- Job: hold the belly plate of a cleaning drone parallel to the frame plate above it, with electronics in between.
- Neighbours: two 3 mm aluminium plates, inner faces 59 mm apart. Each has a 4.5 mm hole, in line with the other. An M4 button-head screw, 10 mm long under the head, enters through each plate.
- Load: eight posts share a 750 N landing. Allow for half of it, 375 N, on one post, in push or pull.
- Environment: inside a sealed hub, with some condensation.
- Needed: 400 a year, eight per aircraft.

The post has to set a 59 mm gap and take a screw at each end. I turn it from 8 mm 6061-T6 bar: face, chamfer, drill and tap, then anodise against condensation.

A 10 mm screw through a 3 mm plate leaves 7 mm in the post, so the M4 threads are 8.5 mm deep, with the tap drill running on to 9.9 mm. The middle stays solid.

The weakest section is the threaded end. Between an 8 mm outside and a 4 mm thread there are 38 mm² of metal, so 375 N gives 10 MPa. The end face, 7.4 mm across inside its 0.3 mm chamfer, bears round the 4.5 mm plate hole on about 27 mm², or 14 MPa. Both ends are alike, so the post can't be fitted upside down.

The model, in build123d:

```python
"""Standoff."""

from build123d import *

ARM_Z = 482
PITCH = {2: 0.4, 3: 0.5, 4: 0.7, 5: 0.8, 6: 1.0, 8: 1.25}
PLATE_T, ROOT_H = 3, 32
BELLY_Z = 401
BELLY_TOP = BELLY_Z + PLATE_T
LOWER_Z = ARM_Z - ROOT_H / 2 - PLATE_T
STANDOFF_D = 8
Z = Vector(0, 0, 1)
ON_BASE = (Align.CENTER, Align.CENTER, Align.MIN)


def outline(points, radius=0, inset=0, plane=Plane.XY):
    """A closed polygon as a sketch, drawn in by inset, with rounded corners."""
    with BuildSketch(plane) as sketch:
        Polygon(*points, align=None)
        if inset:
            offset(amount=-inset, kind=Kind.INTERSECTION)
        if radius:
            fillet(sketch.vertices(), radius)
    return sketch.sketch


def turned(profile, axis=Axis.Z, mode=Mode.ADD):
    """Revolves (radius, length) points about Z or X."""
    points = profile if axis == Axis.Z else [(along, r) for r, along in profile]
    return revolve(outline(points, plane=Plane.XZ), axis, mode=mode)


def pegs(starts, along, d, length, mode=Mode.ADD):
    with Locations(*[Plane(start, z_dir=along) for start in starts]):
        Cylinder(d / 2, length, align=ON_BASE, mode=mode)


def holes(starts, along, d, depth):
    pegs(starts, along, d, depth, Mode.SUBTRACT)


def tap_drill_depth(d, depth):
    return depth + 2 * PITCH[d]


def tapped(starts, along, d, depth):
    """Blind threads, with the tap drill's run-out beyond them."""
    holes(starts, along, d, depth)
    holes(starts, along, d - PITCH[d], tap_drill_depth(d, depth))


STANDOFF_L, STANDOFF_THREAD, STANDOFF_EDGE = LOWER_Z - BELLY_TOP, 8.5, 0.3

r, c = STANDOFF_D / 2, STANDOFF_EDGE
with BuildPart() as standoff:
    turned([(0, 0), (r - c, 0), (r, c), (r, STANDOFF_L - c), (r - c, STANDOFF_L), (0, STANDOFF_L)])
    tapped([(0, 0, 0)], Z, 4, STANDOFF_THREAD)
    tapped([(0, 0, STANDOFF_L)], -Z, 4, STANDOFF_THREAD)

result = standoff.part
```
